We need the plate that holds up the deck over a corner wheel of a 4,500 kg load carrier, 48 a year.

Datum: x = 0 at the main beam's outer face, y = 0 at the inner bulkhead's face, z = 0 at the deck's underside. The second bulkhead's face is at y = 403. All three neighbours are welded steel: the beam's top corner has a radius of 12, the bulkheads are 6 mm plates, and the second one's top 6 mm is the edge of the nose's roof plate. The side at +x is open.

The 6 mm deck lies on the part and ends at x = 235. Two M6 screws come down through it at (15, 28) and (211, 28) and must find thread here. At full bump the wheel's top is 42 mm below the deck's underside, so keep within 30.

A foot of 100 x 100 mm may put 11 kN anywhere on the deck. Hands reach the open edge. Indoors, damp floor.

The foot's 11 kN sets the thickness. I take a strip 220 mm wide, held at both bulkheads: 11,000 x 403 / 8 / (220 x 10² / 6) = 151 MPa at 10 mm. At 6 mm it would be 420, above the 355 of S355. Both figures need ends that cannot turn, and 6 mm bulkheads do not hold a 10 mm plate so firmly. With ends free to turn, and the load spread over the foot's 100 mm, 10 mm gives 11,000 x (403 - 50) / 4 / (220 x 10² / 6) = 265 MPa; the truth lies between. A foot right at the open edge loads the plate unevenly; I estimate 190 MPa there with held ends, and in the same ratio 190 / 151 x 265 = 333 with free ones. That is only 6% below 355, so the plate is to be proof-loaded there, welded in place, before the series is cut. If it stays bent, it must be 12 mm thick, which brings the 333 down to 231.

So it is a flat S355 plate, 220 x 403 x 10, laser cut and welded along three edges, to the beam and both bulkheads. The beam's rounded corner leaves a groove along the plate, which the weld fills. Along the bulkheads the plate's upper edges are square as drawn, and are chamfered before welding, so that weld is left in the joint when the seams are dressed flush on top for the deck to lie flat. Against the damp it is painted with the frame. It uses 10 of the 30 mm below the deck. The open edge ends at x = 220, 15 inside the deck's, and is broken by 0.3 because hands meet it. The two M6 holes are tapped straight into the plate, which gives 10 mm of thread, so no nuts are needed over the wheel.

The part in FreeCAD (millimetres):

```python
"""End well roof. x = 0 is the vehicle's middle, so the beam's outer face is at x = 470; y = 0 and z = 0 are the plate's middle, so the bulkheads' faces are at y = -201.5 and 201.5 and the deck's underside is at z = 5."""

import FreeCAD as App
import Part
from FreeCAD import Vector

WAIST = 705  # from the vehicle's middle to the deck's edge
NOSE_BACK = 1386
SKIN = 2
EDGE_BREAK = 0.3  # on the open edge, which hands meet: brushed by hand before painting
WHEELBASE = 1187
WELL = 200
BEAM = 120
BEAM_X = 410
TUBE = 40
FRAME_X = WAIST - 2 * SKIN
FRAME_Y = NOSE_BACK + 2 * SKIN
RAIL_X = FRAME_X - TUBE / 2
WELL_ROOF_T = 10
WELL_ROOF_X = WAIST - 15
WING_SCREWS = [(485, 1015), (RAIL_X, 1015)]
END_WELL_L = FRAME_Y - WHEELBASE + WELL
END_WELL_Y = FRAME_Y - END_WELL_L / 2
length = END_WELL_L
holes = [(x, y - END_WELL_Y) for x, y in WING_SCREWS]

roof = Part.makeBox(
    WELL_ROOF_X - BEAM_X - BEAM / 2,
    length,
    WELL_ROOF_T,
    Vector(BEAM_X + BEAM / 2, -length / 2, -WELL_ROOF_T / 2),
)
open_edges = [
    e for e in roof.Edges
    if abs(e.CenterOfMass.x - WELL_ROOF_X) < 1e-3 and abs(e.CenterOfMass.y) < 1e-3
    and abs(e.Length - length) < 1e-3
]
roof = roof.makeChamfer(EDGE_BREAK, open_edges)
for x, y in holes:
    roof = roof.cut(Part.makeCylinder(6 / 2, WELL_ROOF_T + 2, Vector(x, y, -WELL_ROOF_T / 2 - 1)))

result = roof
Part.show(result)
```
